On the flat front panel of a toy drone, a moulding mark 1.4 mm wide has to disappear under a small ornament that looks like a lens. The panel is 1.6 mm thick and has a 2.4 mm through hole for the ornament; the mark lies 2 mm to the left of the hole's axis and 0.5 mm below it, and may stand slightly proud. The nose's face ends 3.6 mm below that axis and 4.2 mm above it; its outermost 1.2 mm is the edge of the housing round the panel, flush with it. Behind the panel nothing may stand out. The ornament carries no load, is glued in, and sees handling and dry air at 0 to 40 °C. We need 100,000 a year.

A 5.8 mm disc centred on the hole would overlap the mark's edge by only 0.14 mm, and the stem's play can take 0.1 mm of that. With its centre 0.5 mm lower, level with the mark, it would overlap by 0.2 mm, but nothing in the round hole sets the ornament's turn, and beyond about 11° the mark could show. So I centre the disc on its stem and make it 6.6 mm wide. It overlaps the mark's edge by 0.54 mm, of which the play leaves 0.44 mm, at any turn. The disc reaches 3.3 mm below the hole's axis, or 3.4 mm with the play, just inside the face.

It is moulded in polycarbonate, like a lens. The rim stands 1.8 mm high and slopes inward to a floor at 1.25 mm, which gives the look of a sunk eye.

The stem is 2.2 mm thick, for 0.2 mm of play in the hole, and ends flush with the panel's back. Its tip is chamfered to find the hole. A round relief 6 mm wide and 0.2 mm deep in the back clears the mark at any turn, so the disc lies flat. It rests on an unbroken edge 0.3 mm wide, which leaves no slit.

The ornament can be glued in at any turn. The glue goes on the stem, and the relief takes any excess.

The part in FreeCAD (millimetres):

```python
"""Nose ornament. A ring round a sunk eye, on a stem.
The origin lies on the panel's face, 0.5 below the hole's axis and level with the mark; y points up, and z out of the panel."""

import FreeCAD as App
import Part
from FreeCAD import Vector

FASCIA_THICK = 1.6
RING_D = 6.6
RING_STEM_D = 2.2
RING_RELIEF_D, RING_RELIEF = 6, 0.2
HOLE_Y = 0.5  # the hole's axis, which disc, relief and stem share


def on_axis(z):
    return Vector(0, HOLE_Y, z)


disc = Part.makeCylinder(RING_D / 2, 1.6, on_axis(0))
rim = Part.makeCone(RING_D / 2, RING_D / 2 - 0.2, 0.2, on_axis(1.6))
eye = Part.makeCone(RING_D / 2 - 1, RING_D / 2 - 0.7, 0.55, on_axis(1.25))
ornament = disc.fuse(rim).cut(eye)

relief = Part.makeCylinder(RING_RELIEF_D / 2, RING_RELIEF, on_axis(0))
ornament = ornament.cut(relief)  # clears the fascia's gate mark at any turn

edge = 0.3
stem = Part.makeCylinder(RING_STEM_D / 2, RING_RELIEF + 0.2 + FASCIA_THICK - edge, on_axis(edge - FASCIA_THICK))
tip = Part.makeCone(RING_STEM_D / 2 - edge, RING_STEM_D / 2, edge, on_axis(-FASCIA_THICK))
ornament = ornament.fuse(stem.fuse(tip)).removeSplitter()

result = ornament
Part.show(result)
```
